This seal sits between a vacuum oven's chamber and its flat glass door pane. Order size is 500 a year, plus spares.

- The steel flange is 229 mm square round a 203 mm mouth with 5 mm corners.
- Its groove is centred 6 mm outside the mouth and 4 mm deep: 6.2 mm wide at the face and 8.2 mm at the floor along 193 mm of each side, and a plain 6.2 mm round the corners.
- Users change the seal by hand from the front.
- With the door shut, the pane stands 5 mm off the flange, pushed by springs with only 37 N. It must seal well enough for pumping to begin.
- Vacuum then presses the pane in with up to 5.2 kN; it may travel 2.5 mm.
- Purge gas must escape below 20 mbar. The springs push 42 N once the pane has moved out 1 mm.
- It meets 150 °C, water vapour and nitrogen.

The seal has two jobs of very different size: closing under 37 N, then bearing 5.2 kN. I give each its own feature on a 2 mm base.

A thin lip, 6 mm high, does the first. Shutting the door squeezes it by 1 mm, at 37 / (4 × 227) = 0.04 N per mm. It leans outward, so the atmosphere presses it onto the glass, while purge gas lifts it off. At 227 mm square it should let go near 42 / 227² = 0.0008 MPa, or 8 mbar; sticking has to be tested.

A ridge 4.5 mm high with a 3 mm flat top does the second. The pane meets it after 0.5 mm of travel, so the lip folds without being crushed.

The foot is 0.4 mm wider than the groove and holds by its own squeeze. A foot as deep as the groove is too full, though: along the sides its section is 4 × 7.6 = 30.4 mm², in a groove of 4 × 7.2 = 28.8 mm², and squeezed rubber keeps its volume. The surplus lifts the seal by about 1.6 / 6.2 = 0.26 mm, half of the ridge's 0.5 mm clearance, and heat swells it further. So the foot is 3.4 mm deep instead of 4; its 25.3 mm² leaves 12% of the groove free for swelling. Vacuum can press the foot down into that room by at most 3.5 / 6.2 = 0.56 mm. With the 0.5 mm before the pane meets the ridge, this leaves 1.4 mm of the pane's 2.5 mm for the ridge's own squeeze. Silicone stands the heat and stretches off the mould's undercuts. It is compression moulded, with the parting line at the flange face, away from the glass.

CAD program (build123d, mm):

```python
"""Gasket. Its foot is wedged in the flange's dovetail. Its thin lip seals under the door's springs; its ridge bears the vacuum."""

from math import radians, tan
from build123d import *

ROOM = 203
ROOM_R = 5
FLANGE = 229
GROOVE_AT, GROOVE_W, GROOVE_DEPTH, GROOVE_ANGLE = 6, 6.2, 4, 76  # the gasket's dovetail, from the chamber's wall
DOVETAIL_L = ROOM - 2 * ROOM_R
GASKET_T = 2
GASKET_GRIP = 0.4
GASKET_FOOT = 3.4  # shallower than the groove, to leave the squeezed rubber room
RIDGE_H = 4.5
GASKET_H = 6
SUB = Mode.SUBTRACT


def mouth(outer, inner, z0, z1, mode=Mode.ADD):
    """A square plate or frame whose corners are concentric with the chamber's."""
    with BuildSketch(Plane.XY.offset(z0)) as section:
        RectangleRounded(outer, outer, ROOM_R + (outer - ROOM) / 2)
        if inner:
            RectangleRounded(inner, inner, ROOM_R + (inner - ROOM) / 2, mode=SUB)
    return extrude(section.sketch, z1 - z0, mode=mode)


def dovetail(width, length, mode=Mode.ADD, depth=GROOVE_DEPTH):
    """Undercut along the four sides of the mouth, and plain round its corners, where the groove's cutter enters."""
    mouth(ROOM + 2 * GROOVE_AT + width, ROOM + 2 * GROOVE_AT - width, -depth, 0, mode)
    with BuildSketch(Plane.XZ) as section:
        with Locations((ROOM / 2 + GROOVE_AT, -depth / 2)):
            Trapezoid(width + 2 * depth / tan(radians(GROOVE_ANGLE)), depth, GROOVE_ANGLE)
    side = extrude(section.sketch, length / 2, both=True, mode=Mode.PRIVATE)
    with PolarLocations(0, 4):
        add(side, mode=mode)


rim, t = (FLANGE - ROOM) / 2 - 1, GASKET_T
ridge = [(1, t), (2.5, RIDGE_H), (5.5, RIDGE_H), (7, t)]
lip = [(7.8, t), (rim - 0.8, GASKET_H), (rim, GASKET_H), (9.4, t)]
with BuildPart() as gasket:
    with BuildSketch(mode=Mode.PRIVATE) as bore:
        RectangleRounded(ROOM, ROOM, ROOM_R)
    with BuildSketch(Plane.XZ.offset(ROOM_R - ROOM / 2)) as section:
        with Locations((ROOM / 2, 0)):
            Polygon((1, 0), *ridge, *lip, (rim, t), (rim, 0), align=None)
    sweep(section.sketch, bore.wire())
    dovetail(GROOVE_W + GASKET_GRIP, DOVETAIL_L - GROOVE_W, depth=GASKET_FOOT)

result = gasket.part
```
